An operator refills a lathe's way oiler through an opening in the front skirt, 296 mm wide and 161 mm high in 3 mm sheet, which this part closes flush and uncovers by swinging 105 degrees outward and down. From the opening's lower edge and the skirt's outer face, the axis of two M5 pivot screws lies 13 mm up and 10 mm in; they reach 6 mm inward from lugs 294 mm apart, and a keeper starts 2 mm above the opening, 10 mm high, with its back 20 mm behind the skirt's face. The part carries a quarter-turn lock (19 mm body with flats 16 mm apart, 20 mm grip, 45 mm cam), sees hand forces and some oil, and is needed 400 times a year.

A shallow tray of 290 x 155 mm leaves a 3 mm gap all round in the opening. Its four 18 mm flanges stiffen the 2 mm sheet, and the side ones carry the pivots, so no separate hinge is needed. They could not be much deeper, for the lock's cam turns 20 mm behind the face.

The 5.2 mm pivot holes lie 10 mm above the lower edge and 10 mm behind the face. The lower bend is rounded to 4 mm, so nothing on the lower edge reaches further than 12.8 mm from the axis, while the opening's edge lies 13 mm below it. The hatch therefore swings free.

The lock's hole, 19.2 mm with flats at 16.2 mm so that the body cannot turn, sits 30 mm below the upper edge. From there the 45 mm cam covers the keeper's full 10 mm.

The cam holds the hatch only against swinging out. With no stop on the way in, a push on the lock would tip its upper edge 24 mm inward, onto the oiler's bracket. The side flanges therefore run down as ears behind the skirt, to 20 mm below the axis, where they move outward as the top goes in. Their tips stand 0.5 mm from the skirt's back, which leaves room for the paint. With 0.1 mm of play at the pivots, the upper edge gives way by 0.6 x 145 / 20 = 4.4 mm before they bear on it, and the hatch's weight, which lies in front of the axis, brings it back. A push of 100 N on the lock, 115 mm above the axis, loads each ear with 100 x 115 / 20 / 2 = 290 N. That bends its root to about 60 MPa, and DC01 yields at 140 MPa or more.

As the hatch opens, the ears turn inward within 21.5 mm of the axis, and the skirt's lower flange lies 31 mm below it. They reach past the opening's lower edge, so the hatch is put in opened, ears first, before its pivot screws. They also pass 2 mm inside the lugs, so the skirt's designer is asked to weld these on their outer sides only.

DC01 is laser cut, bent and powder coated.

The part in build123d (millimetres):

```python
"""Hatch. The origin is the middle of the pivot axis, 13 above the opening's lower edge and 10 behind the skirt's face; y points into the machine, z up."""

from build123d import *

SHEET = 2  # guards; every inside bend radius is one thickness
HATCH = (40, 330, 485, 640)  # left, right, bottom, top
HATCH_PIVOT = 10  # behind the face and above the lower edge
EAR_TIP = (-6.5, -20)  # y and z from the axis, 0.5 behind the skirt's back
LOCK_D = 19
LOCK_FLATS = 16
RIGHT = (1, 0, 0)
BACK = (0, 1, 0)
FRONT = (0, -1, 0)
UP = (0, 0, 1)


def facing(point, way, x_dir=None):
    """A place whose z points the given way."""
    return Plane(point, x_dir=x_dir or (BACK if abs(way[0]) == 1 else RIGHT), z_dir=way).location


def about(middle, half):
    return middle - half, middle + half


HATCH_AXIS = Pos((HATCH[0] + HATCH[1]) / 2, HATCH_PIVOT, HATCH[2] + HATCH_PIVOT)
HATCH_HALF = (HATCH[1] - HATCH[0]) / 2
HATCH_LOCK = facing(((HATCH[0] + HATCH[1]) / 2, 0, HATCH[3] - 30), FRONT, UP)
CUT = Mode.SUBTRACT
SECTION = {"x": Plane.YZ, "y": Plane.XZ, "z": Plane.XY}  # a section across x is drawn in (y, z), across y in (x, z)
DIRECTION = {"x": Vector(RIGHT), "y": Vector(BACK), "z": Vector(UP)}


def section_at(axis, at):
    return Plane(DIRECTION[axis] * at, SECTION[axis].x_dir, SECTION[axis].z_dir)


def corners(a0, a1, b0, b1, radius=0):
    return [(a, b, radius) if radius else (a, b) for a, b in ((a0, b0), (a1, b0), (a1, b1), (a0, b1))]


def outline(plane, points):
    """A closed sketch; a third number rounds that corner."""
    with BuildSketch(plane) as sketch:
        Polygon(*[p[:2] for p in points], align=None)
        for p in points:
            if len(p) > 2:
                fillet(sketch.vertices().sort_by_distance((p[0], p[1], 0))[0], p[2])
    return sketch.sketch


def prism(axis, start, end, points, mode=Mode.ADD):
    """An outline extruded along an axis."""
    return extrude(outline(section_at(axis, start), points), end - start, dir=DIRECTION[axis], mode=mode)


def boss(axis, start, end, diameter, *centres, mode=Mode.ADD):
    """Cylinders along an axis."""
    plane = section_at(axis, (start + end) / 2)
    with Locations(*[plane.location * Pos(c[0], c[1]) for c in centres or [(0, 0)]]):
        Cylinder(diameter / 2, abs(end - start), mode=mode)


def bore(axis, start, end, diameter, *centres):
    boss(axis, start, end, diameter, *centres, mode=CUT)


def beside(a, b, c, first, second):
    """Where lines meet that lie first to the left of a-b and second to the left of b-c."""
    p, q = (Vector(b) - Vector(a)).normalized(), (Vector(c) - Vector(b)).normalized()
    point = Vector(b) + (q * first - p * second) / p.cross(q).Z
    return point.X, point.Y


def panel(axis, at, side, points, flanges, t=SHEET):
    """A sheet with its outer face at `at`, and square flanges toward `side`. The points run anticlockwise;
    flanges maps an edge's number to its height, or to (height, relief at its start, relief at its end)."""
    plane, inward, count = section_at(axis, at), DIRECTION[axis] * side, len(points)
    setback = [2 * t * (k in flanges) for k in range(count)]
    flat = [beside(points[k - 1], points[k], points[(k + 1) % count], setback[k - 1], setback[k]) for k in range(count)]
    prism(axis, at, at + side * t, flat)
    for k, flange in flanges.items():
        height, first, last = flange if isinstance(flange, tuple) else (flange, 0, 0)
        a, b = (plane.from_local_coords(p) for p in (flat[k], flat[(k + 1) % count]))
        along = (b - a).normalized()
        out = along.cross(plane.z_dir)
        with BuildSketch(Plane(a + along * first, out, out.cross(inward))) as leg:
            with Locations((0, 2 * t)):
                Circle(2 * t)
                Circle(t, mode=CUT)
            Rectangle(2 * t, 2 * t, align=Align.MIN, mode=Mode.INTERSECT)
            with Locations((t, 2 * t)):
                Rectangle(t, height - 2 * t, align=Align.MIN)
        extrude(leg.sketch, (b - a).length - first - last, dir=along)


def lock_hole(place):
    """19 across with two flats, for a cam lock."""
    with BuildSketch(Plane(place)) as hole:
        Circle(LOCK_D / 2 + 0.1)
        Rectangle(2 * LOCK_D, LOCK_FLATS + 0.2, mode=Mode.INTERSECT)
    extrude(hole.sketch, -SHEET, mode=CUT)


with BuildPart() as hatch:
    panel("y", -HATCH_PIVOT, 1, corners(*about(0, HATCH_HALF), -HATCH_PIVOT, HATCH[3] - HATCH[2] - HATCH_PIVOT), dict.fromkeys(range(4), 18))
    root, back = 2 * SHEET - HATCH_PIVOT, 18 - HATCH_PIVOT  # where the side flanges' flat part begins, in y and in z, and their rear edge
    for x in about(0, HATCH_HALF - SHEET / 2):  # ears that stop the hatch against the skirt's back
        prism("x", *about(x, SHEET / 2), [(root, root), EAR_TIP, (back, EAR_TIP[1]), (back, root)])
    bore("x", *about(0, HATCH_HALF), 5.2)
    lock_hole(HATCH_AXIS.inverse() * HATCH_LOCK)

result = hatch.part
```
